Frame for the front of a pod's battery bay, 150 a year. It stiffens the lower nose shell and stops the batteries from sliding forward.

Heights are measured down from the shell's parting plane.

- The shell is a formed skin, narrowing forward. At the frame it is about 165 mm wide inside at the parting and 101 mm deep, with a rounded belly.
- A 6 mm thick sill lies on top, its upper face in the parting plane.
- A 3 mm battery shelf has its top at 66 down. It is lowered in after the frame is bonded, and ends in a tongue 40 mm wide that must rest in the frame.
- Two packs stand side by side on the shelf, up to 66 mm either side of the middle and from 66 to 8 down. Their ends come within 1 mm of the frame.

The batteries weigh 3.13 kg in all. At 3.8 g forward they push with 117 N.

The order of assembly shapes this frame. The shelf comes in from above, so its seat can't be a closed slot. I cut a notch 40.2 mm wide from the top edge down to 69 mm, and the tongue drops to its floor.

That leaves a cheek on each side, from 20 mm outward, and each pack bears on one of them. The 117 N is shared by two cheeks that are bonded along the shell and under the sill, so 3 mm birch plywood is enough. A laser cuts it flat, with no tool.

The shell narrows forward, so I take the outline at the frame's front face, the smaller one, less 0.1 mm for glue. Taken at the rear face, the front edge would press a ridge into the skin.

The top edge stops 6 mm below the parting, and the sill is bonded onto it. Below the shelf the plate stays whole and holds the belly's shape.

CAD program (FreeCAD, mm):

```python
"""Nose frame. The packs' end stop; the shelf's tongue lies in its notch."""

import math
import FreeCAD as App
import Part
from FreeCAD import Vector

PLAY = 0.2
PLY, THICK_PLY = 3, 6
POD_HALF, KEEL, POD_WALL, POD_DRAFT = 108, -132, 1.5, 3
NOSE_START = 410
NOSE_X = 692
KEEL_FULL, NOSE_FULL = 3, 2.15  # powers of the superellipses
NOSE_FRAME_X = 597
SHELF_Z = -66


def window(xs, ys):
    """A flat rectangle between the given edges."""
    return Part.makePlane(xs[1] - xs[0], ys[1] - ys[0], Vector(xs[0], ys[0], 0))


def about(middle, width):
    return middle - width / 2, middle + width / 2


def spline(points, first, last):
    """A cubic spline through the points, one unit of parameter apart, with the given end derivatives."""
    n = len(points) - 1
    slopes = [first] + [(points[k + 1] - points[k - 1]) * 0.5 for k in range(1, n)] + [last]
    # even curvature across each inner point
    for _ in range(60):
        for k in range(1, n):
            slopes[k] = ((points[k + 1] - points[k - 1]) * 3 - slopes[k - 1] - slopes[k + 1]) * 0.25

    poles = [points[0], points[0] + first * (1 / 3)]
    for k in range(1, n):
        after = points[k] + slopes[k] * (1 / 3)
        before = points[k + 1] - slopes[k + 1] * (1 / 3)
        poles.append(after * 2 - before)
    poles += [points[n] - last * (1 / 3), points[n]]

    curve = Part.BSplineCurve()
    curve.buildFromPolesMultsKnots(poles, [4] + [1] * (n - 1) + [4], [float(k) for k in range(n + 1)], False, 3)
    return curve.toShape()


def arch(half, high, full):
    """Half a superellipse laid flat, from the left side to the right, leaning in by the draft."""
    lean = math.tan(math.radians(POD_DRAFT)) * abs(high)
    fine = []
    for k in range(401):
        t = k * math.pi / 400
        r = abs(math.sin(t)) ** (2 / full) if 0 < k < 400 else 0
        across = math.copysign(abs(math.cos(t)) ** (2 / full), math.cos(t))
        fine.append(Vector((half - lean * r) * across, high * r, 0))

    run = [0]
    for a, b in zip(fine, fine[1:]):
        run.append(run[-1] + (b - a).Length)

    # points at even steps along the curve
    points = [fine[0]]
    i = 0
    for k in range(1, 16):
        s = run[-1] * k / 16
        while run[i + 1] <= s:
            i += 1
        points.append(fine[i] + (fine[i + 1] - fine[i]) * ((s - run[i]) / (run[i + 1] - run[i])))
    points.append(fine[-1])

    step = run[-1] / 16
    first = Vector(-lean, high, 0).normalize() * step
    last = Vector(-lean, -high, 0).normalize() * step
    return spline(points, first, last), points[0], points[-1]


def nose_share(x, inset=0.0):
    """The nose's section at x as a share of the barrel's."""
    return (1 - (max(x - NOSE_START, 0) / (NOSE_X - inset - NOSE_START)) ** NOSE_FULL) ** (1 / NOSE_FULL)


def pod_face(x, inset):
    """The lower section at x, laid flat."""
    share = nose_share(x, inset)
    edge, start, end = arch((POD_HALF - inset) * share, (KEEL + inset) * share, KEEL_FULL)
    return Part.Face(Part.Wire([edge, Part.makeLine(end, start)]))


profile = pod_face(NOSE_FRAME_X + PLY / 2, POD_WALL + 0.1)
profile = profile.cut(window((-POD_HALF, POD_HALF), (-THICK_PLY, 1)))
profile = profile.cut(window(about(0, 40 + PLAY), (SHELF_Z - PLY, 1))).Faces[0]

upper = profile.extrude(Vector(0, 0, PLY / 2))
lower = profile.extrude(Vector(0, 0, -PLY / 2))
frame = upper.fuse(lower).removeSplitter()

result = frame
Part.show(result)
```
